- Joins a wire rope to its tension spring in a sliding solar panel. It lets the spring keep the rope taut, but must take over when the rope pulls hard.
- Datum: the axis of a fixed round post, with a neck of 7 across and 3.8 high under a head of 9. The post is screwed on after the link is in place.
- On one side, a spring of 0.8 wire hooks in 9 from the axis and pulls with 26 N, rising by about 2 N per mm.
- On the other side, a rope of 0.75 is tied in. The next post stands 27 away.
- The spring must stretch no further than at 30 N, and must take up 4 of slack.
- Hard pull: 150 N.
- Damp air, no service. 100 a year.

From 26 N to 30 N the spring stretches 2 mm, so the link may move 2 mm toward the rope before it goes solid, and 4 mm the other way to take up slack. A slot round the fixed post does both. It is 7.2 mm wide for the 7 mm neck, with 6 mm of travel, and set 1 mm off centre to share that out as 2 and 4. The post's 9 mm head keeps the link on.

At the end of the slot the post takes all but 30 N of the rope's 150 N, and the spring sees no more than that 30 N. The two sides of the slot are 1.9 mm wide in 1 mm sheet, so under the full 150 N they carry about 40 MPa.

The link is 25.5 x 11 mm. Its eyes are 2 mm for the spring's hook and 1.5 mm for the rope. Stainless 304 needs no coating that could wear off in the slot. It is laser-cut flat, then tumbled, because a sharp eye would saw through the rope.

CAD program (CadQuery, mm):

```python
"""Cord link."""

import cadquery as cq

BOBBIN = (7, 9, 4.4)
CORD_LINK, LINK_EYES, LINK_TRAVEL = (11, 1), ((-9, 2), (11, 1.5)), (2, 4)  # width and thickness; place and size of the spring's and the cord's eye; its travel under overload and for slack


def cord_link():
    """About the post (BOBBIN), which ends the spring's stretch at 30 N and then takes the rest of the rope's pull."""
    ((back, _), (front, _)), (overload, slack) = LINK_EYES, LINK_TRAVEL
    width, t = CORD_LINK
    x0, x1 = back - 2.5, front + 3
    link = (
        cq.Workplane("XY")
        .pushPoints([((x0 + x1) / 2, 0)])
        .rect(x1 - x0, width)
        .extrude(t)
        .edges("|Z")
        .fillet(3)
    )
    height = BOBBIN[0] + 0.2
    slot = (
        cq.Workplane("XY")
        .pushPoints([((slack - overload) / 2, 0)])
        .slot2D(overload + slack + height, height)
        .extrude(t)
    )
    link = link.cut(slot)
    for x, d in LINK_EYES:
        link = link.cut(cq.Workplane("XY").pushPoints([(x, 0)]).circle(d / 2).extrude(t))
    return link


result = cord_link()
```
